At the middle of a pool robot, each half of a brush roller runs on a fixed stainless pin, and this part is the bearing between pin and roller tube. Measured from the middle plane along the axis, the pin is 8 mm thick and ends at 25 mm, its holder's face stands at 4 mm, and the 44 mm tube begins at 7 mm, bored to 36 mm for 23 mm, with two opposite notches 6 mm wide and 8 mm long. A soft brush sleeve, 48 mm over its base, starts at 7.2 mm and must not creep onto the holder. The load is about 20 N at 52 rpm, wetted only by pool water; the tube has to fill and empty, and the yearly need is 120,000.

The bearing can't be greased, so it is acetal on stainless steel with water between. At 20 N over about 8 × 20 mm, the pressure would be 0.13 MPa, but the bore tapers and the pin doesn't, so at first they touch only near the pin's end. Over some 2 mm there it is about 1.3 MPa at 0.02 m/s, still light for acetal, and it falls as the bore beds in. Wear should come from grit rather than load. The bore is therefore generous: 8.7 mm at its mouth, tapering to about 8.25 mm. It is blind and ends 1 mm beyond the pin, so the pin can't work its way into the tube.

A flange of 52 mm diameter fills the space between tube and holder, leaving 0.7 mm to the holder. It overlaps the sleeve's base and holds it back. Behind it, a spigot with eight slightly tight ribs centres the part in the tube, and two keys in the notches stop it turning there. Four ribs brace the bearing's long boss. Four 7.5 mm holes through the flange flood and vent the tube.

CAD program (FreeCAD, mm):

```python
"""Roller end. Inner end of a half roller, running on the axle, which its blind bore keeps in; four holes flood and vent the tube"""

import math
import FreeCAD as App
import Part
from FreeCAD import Vector

DRAFT = 0.6  # least draft, degrees
AXLE_D, AXLE_L = 8, 50
TUBE_IN = 7
TUBE_SEAT = 36
TUBE_SEAT_L = 23
KEY_W, KEY_L = 6, 8  # notch in a tube's end
RING_BORE = 48
SUPPORT_W = 8

Z = Vector(0, 0, 1)


def slope(angle):
    return math.tan(math.radians(angle))


def polar(r, angle, z=0):
    return Vector(r * math.cos(math.radians(angle)), r * math.sin(math.radians(angle)), z)


def rect(x0, x1, y0, y1):
    return [(x0, y0), (x1, y0), (x1, y1), (x0, y1)]


def blend(levels):
    """A ruled loft through (corners, height) levels."""
    wires = []
    for corners, z in levels:
        points = [Vector(x, y, z) for x, y in corners]
        wires.append(Part.makePolygon(points + points[:1]))
    return Part.makeLoft(wires, True, True)


def turned(profile):
    """A profile of (r, z) corners, revolved."""
    points = [Vector(r, 0, z) for r, z in profile]
    return Part.Face(Part.makePolygon(points + points[:1])).revolve(Vector(0, 0, 0), Z, 360)


def boss(d, z0, z1, draft=DRAFT):
    """A round boss of diameter d at z0, narrowing to z1."""
    height = abs(z1 - z0)
    return Part.makeCone(d / 2, d / 2 - height * slope(draft), height, Vector(0, 0, z0), Vector(0, 0, z1 - z0))


def ribs(count, r0, r1, t, z0, z1, draft=DRAFT):
    """A ring of radial ribs, t thick at z0."""
    by = abs(z1 - z0) * slope(draft)
    rib = blend([(rect(r0, r1, -t / 2, t / 2), z0),
                 (rect(r0 + by, r1 - by, -t / 2 + by, t / 2 - by), z1)])
    return [rib.rotated(Vector(0, 0, 0), Z, 360 * k / count) for k in range(count)]


def spigot(bore, z0, z1):
    """A hollow spigot with eight straight ribs, 0.09 tight in the tube's bored seat, and two keys for its notches"""
    tube = turned([(bore / 2 - 3.1, z0), (bore / 2 - 0.6, z0), (bore / 2 - 0.85, z1), (bore / 2 - 2.85, z1)])
    rib = blend([([(bore / 2 - 1.4, -half), (bore / 2 + crest, -flat), (bore / 2 + crest, flat), (bore / 2 - 1.4, half)], z)
                 for crest, flat, half, z in ((0.045, 0.32, 1.5, z0), (0.045, 0.05, 1.23, z1 - 3), (-0.9, 0.05, 0.46, z1 - 1))])
    straight = [rib.rotated(Vector(0, 0, 0), Z, 22.5 + 45 * k) for k in range(8)]
    keys = ribs(2, bore / 2 - 1.4, bore / 2 + 1.8, KEY_W - 0.3, z0, z0 + KEY_L - 0.5)
    return [tube] + straight + keys


face = SUPPORT_W / 2 + 0.7
end = boss(RING_BORE + 4, TUBE_IN, face)
end = end.multiFuse(
    spigot(TUBE_SEAT, TUBE_IN, TUBE_IN + TUBE_SEAT_L - 1)
    + [boss(AXLE_D + 5.4, TUBE_IN, AXLE_L / 2 + 3.5)]
    + ribs(4, AXLE_D / 2 + 1, TUBE_SEAT / 2 - 1.5, 1.8, TUBE_IN, TUBE_IN + 14)
).removeSplitter()

for k in range(4):
    end = end.cut(Part.makeCylinder(7.5 / 2, TUBE_IN - face, polar(10.8, 45 + 90 * k, face)))

# blind axle bore, with a lead-in at its mouth
bore_r, bore_end, lead = (AXLE_D + 0.7) / 2, AXLE_L / 2 + 1, 0.6
end = end.cut(turned([
    (0, face),
    (bore_r + lead, face),
    (bore_r, face + lead),
    (bore_r - (bore_end - face) * slope(DRAFT), bore_end),
    (0, bore_end),
]))

result = end.removeSplitter()
Part.show(result)
```
